- Sets the distance between a motor's rotor core and its front bearing.
- Measured along the shaft from the core's end face: the bearing's inner ring starts at 4.5 mm.
- Shaft in this stretch: 10.004 mm diameter. The core's hole is 10.95 mm.
- The inner ring is 15.1 mm outside; the bearing's fixed shield begins at 15.6 mm and must not be touched.
- The core is magnetised. As little flux as possible should leak into the bearing.
- It carries 50 N of bearing preload, and the force of pressing the bearing on. It turns with the shaft, up to 1,500 rpm.
- 20,000 a year.

Steel here would lead flux from the core straight into the bearing, so the ring is aluminium 6061-T6. It is turned from tube, which leaves little to cut.

The length is the gap itself, 4.5 mm. The hole is 10.1 mm, which slides over the 10.004 mm journal; nothing needs to grip, because the pressed bearing traps the ring.

The outside is 14 mm. That is 0.55 mm a side inside the inner ring's edge, so it can't reach the shield. All edges have 0.3 mm chamfers. Against the core it still bears from 10.95 to 13.4 mm, about 47 mm², so the preload makes only 1 MPa and leaves ample reserve for the pressing force.

The part in FreeCAD (millimetres):

```python
"""Front spacer."""

import FreeCAD as App
import Part
from FreeCAD import Vector

SPACER_D = 14
SPACER_HOLE = 10.1
SPACER_EDGE = 0.3
FRONT_SPACER = 4.5
outside = SPACER_D
hole = SPACER_HOLE
length = FRONT_SPACER
edge = SPACER_EDGE

part = Part.makeCylinder(outside / 2, length).cut(Part.makeCylinder(hole / 2, length))
if edge:
    part = part.makeChamfer(edge, [e for e in part.Edges if isinstance(e.Curve, Part.Circle)])

result = part
Part.show(result)
```
